- Large gear that turns a robot arm about its upright waist axis; 300 a year.
- Datum: the underside of the hollow journal that it hangs from. Depths count downward.
- Journal: 70 mm spigot, six M6 threads on an 84 mm circle, a 6 mm dowel on the same circle midway between two of them. A bearing's inner ring, 100 mm bore, ends level with the datum and needs support from below.
- Two pinions: 18 teeth, module 1.25, 20°, profile shift +0.2, 140.625 mm from the axis, teeth from 2 to 20 mm deep.
- A 16 mm end-stop post stands on top at 102 mm radius, 37° anticlockwise from a screw as seen from above, which is 7° past the dowel, held by an M10 screw from below.
- Room: 265 mm diameter, from 1 mm deep (within 145 mm diameter, from the datum) down to cable saddles at 22.8 mm. The base's own stop post, with a 32 mm buffer round it, hangs into this room to 2 mm deep, also at 102 mm radius; the gear must pass under it.
- Load: 144 N m when the brake closes; about 1 kN sideways at the post.
- Greased, indoors.

The centre distance fixes the teeth: 2 × 140.625/1.25 − 18 = 207, with −0.2 shift to match the pinions. The brake's 144 N m makes 1,110 N at the 129.4 mm pitch radius. A 16 mm face carries that easily, and lies within the pinions' 18 mm.

I turn the blank from 42CrMo4, hob it, harden only the teeth by induction and grind the 70 mm bore. Hardening the whole disc would risk warping it.

The underside is recessed 11 mm, which saves about 3.6 kg and hides the screw heads. It leaves a 5 mm web and 7.7 mm of rim under the tooth roots. On top, a boss of 107 mm rises 3 mm to the datum, so the same six screws clamp the gear and support the bearing's inner ring. The stop post gets a plain 11 mm hole in the web.

The part in CadQuery (millimetres):

```python
"""Waist gear. z runs upward and the datum, the journal's underside, lies at z = 41: depth = 41 - z."""

import math
import cadquery as cq


def polar(radius, angle):
    return (radius * math.cos(math.radians(angle)), radius * math.sin(math.radians(angle)))


EDGE = 0.3
DOWEL_FREE = 0.03
CLEAR = {6: 6.6, 10: 11}
PRESSURE_ANGLE = 20
MODULE, TEETH, SHIFT, BACKLASH = 1.25, 207, -0.2, 0.04  # backlash in modules
TIP = MODULE * (TEETH + 2 + 2 * SHIFT)
BEARING_BORE = 100
LOWER_BEARING_Z = 41
WAIST_STOP_R = 102
WAIST_STOP_ANGLE = 217
WAIST_TEETH = (22, 38)
WAIST_WEB_Z, WAIST_PILOT = 33, 70
WAIST_GEAR_DOWEL = [polar(42, 30)]
WAIST_PIN = [polar(WAIST_STOP_R, WAIST_STOP_ANGLE - 180)]


def half_tooth(pitch_r, r):
    """Half the angle that an involute tooth takes at radius r."""
    pressure = math.radians(PRESSURE_ANGLE)
    thickness = MODULE * (math.pi / 2 + 2 * SHIFT * math.tan(pressure) - BACKLASH)
    there = math.acos(min(pitch_r * math.cos(pressure) / r, 1))
    return thickness / (2 * pitch_r) + math.tan(pressure) - pressure - math.tan(there) + there


def hob(z0, z1):
    """The gaps of a spur gear; a tooth stands on +x."""
    pitch_r, top = MODULE * TEETH / 2, TIP / 2
    radii = [top + MODULE * depth for depth in (-2.25, -1.1, 0.1)]
    rim = []
    for k in range(TEETH):
        for side in (-1, 1):
            rim.append([polar(r, 360 * k / TEETH + side * math.degrees(half_tooth(pitch_r, r))) for r in radii[::-side]])
    gaps = cq.Workplane("XY", origin=(0, 0, z0)).circle(top + 1).moveTo(*rim[0][0])
    for k, (start, middle, end) in enumerate(rim):
        if k:
            gaps = gaps.lineTo(*start)
        gaps = gaps.threePointArc(middle, end)
    return gaps.close().extrude(z1 - z0)


journal_r = (BEARING_BORE + 7) / 2
recess_r = (TIP - 21) / 2

# Turned blank, its outer edges broken
gear = (
    cq.Workplane("XZ")
    .polyline([
        (TIP / 2, WAIST_TEETH[0]),
        (TIP / 2, WAIST_TEETH[1]),
        (journal_r, WAIST_TEETH[1]),
        (journal_r, LOWER_BEARING_Z),
        (WAIST_PILOT / 2, LOWER_BEARING_Z),
        (WAIST_PILOT / 2, WAIST_WEB_Z),
        (recess_r, WAIST_WEB_Z),
        (recess_r, WAIST_TEETH[0]),
    ])
    .close()
    .revolve(360, (0, 0), (0, 1))
    .edges(
        cq.selectors.StringSyntaxSelector("<Z or >Z")
        + cq.selectors.RadiusNthSelector(0)
        + cq.selectors.RadiusNthSelector(-1)
    )
    .chamfer(EDGE)
)

# Screw holes, dowel hole with a lead-in at its mouth, and stop pin hole
gear = (
    gear.faces(">Z").workplane(origin=(0, 0, 0))
    .polarArray(42, 0, 360, 6).hole(CLEAR[6])
    .pushPoints(WAIST_GEAR_DOWEL).cskHole(6 + DOWEL_FREE, 6 + DOWEL_FREE + 2 * EDGE, 90)
    .pushPoints(WAIST_PIN).hole(CLEAR[10])
)

result = gear.cut(hob(*WAIST_TEETH))
```
